- Closes one end of the wooden frame under a dresser, between the front and rear rails, which are 310 mm apart, 21 thick and 860 long.
- Positions are from the dresser's centreline and the frame's mid-depth.
- Front and rear rails: each has two 8 mm dowels standing out 15 mm towards this part, 379 and 411 from the centreline, at half thickness.
- Above: a 16 mm MDF floor, glued on all over. One 4 x 32 screw goes up into it at 395, mid-depth.
- A case side stands on that floor, centred at 421. Two 5 x 70 countersunk screws reach it from below, 105 either side of mid-depth.
- Load: about 420 N, spread along the length.
- The outside shows: it should match stained legs and end flush with the long rails.
- Heated room, seasonal damp. 40,000 a year.

Pine, 21 mm thick and 310 long, fills the gap flush with its neighbours. The grain runs along the length, because that is the way it spans. Bending is no worry: 420 N x 310 / 8 = 16 N·m on 5,145 mm³ is about 3 MPa.

The width is my choice. At 70 mm the outer edge comes flush at 430, the dowels sit evenly about the middle, and the side's screws keep 9 mm of wood outside their centres. I don't go much wider, because pine swells across the grain and the MDF glued to it hardly does.

Each end has two dowel holes, 16 deep for the 15 mm of dowel. All three screw holes are countersunk from below.

It is sawn from planed strip, bored, stained and varnished, with the glue faces masked. The four long edges are rounded 1.5.

The part in FreeCAD (millimetres):

```python
"""Base end rail. The origin is mid-length on the underside, 395 mm from the dresser's centreline; +X points outward, +Z up."""

import FreeCAD as App
import Part
from FreeCAD import Vector

WIDTH = 860
PANEL = 18
DEPTH = 450
EASE = 1.5
SIDE_X = (WIDTH - PANEL) / 2
GRID = 32
CONNECTOR_SET = 120
CONNECTOR_YS = (CONNECTOR_SET, DEPTH - CONNECTOR_SET)
BASE_T = 21
RAIL_W = 70
END_RAIL_X, END_RAIL_L = (WIDTH - RAIL_W) / 2, DEPTH - 2 * RAIL_W
BASE_DOWEL_XS = (-GRID / 2, GRID / 2)
DOWEL_D = 8
DOWEL_L = 30
CLEAR = {3.5: 4, 4: 4.5, 4.2: 5, 5: 5.5}
HEAD = {3.5: 7, 4: 8, 5: 10}


rail = Part.makeBox(
    RAIL_W, END_RAIL_L, BASE_T, Vector(-RAIL_W / 2, -END_RAIL_L / 2, 0)
)
long_edges = [e for e in rail.Edges if abs(e.tangentAt(e.FirstParameter).y) > 0.99]
rail = rail.makeFillet(EASE, long_edges)

# Screw holes, countersunk from below
screws = [(4, Vector(0, 0, 0))]
screws += [(5, Vector(SIDE_X - END_RAIL_X, y - DEPTH / 2, 0)) for y in CONNECTOR_YS]
for size, pos in screws:
    head_r = HEAD[size] / 2
    rail = rail.cut(Part.makeCylinder(CLEAR[size] / 2, BASE_T, pos))
    rail = rail.cut(Part.makeCone(head_r, 0, head_r, pos))  # 90 degrees

# Dowel holes in both ends
for end in (-1, 1):
    for x in BASE_DOWEL_XS:
        rail = rail.cut(
            Part.makeCylinder(
                DOWEL_D / 2,
                DOWEL_L / 2 + 1,
                Vector(x, end * END_RAIL_L / 2, BASE_T / 2),
                Vector(0, -end, 0),
            )
        )

result = rail
Part.show(result)
```
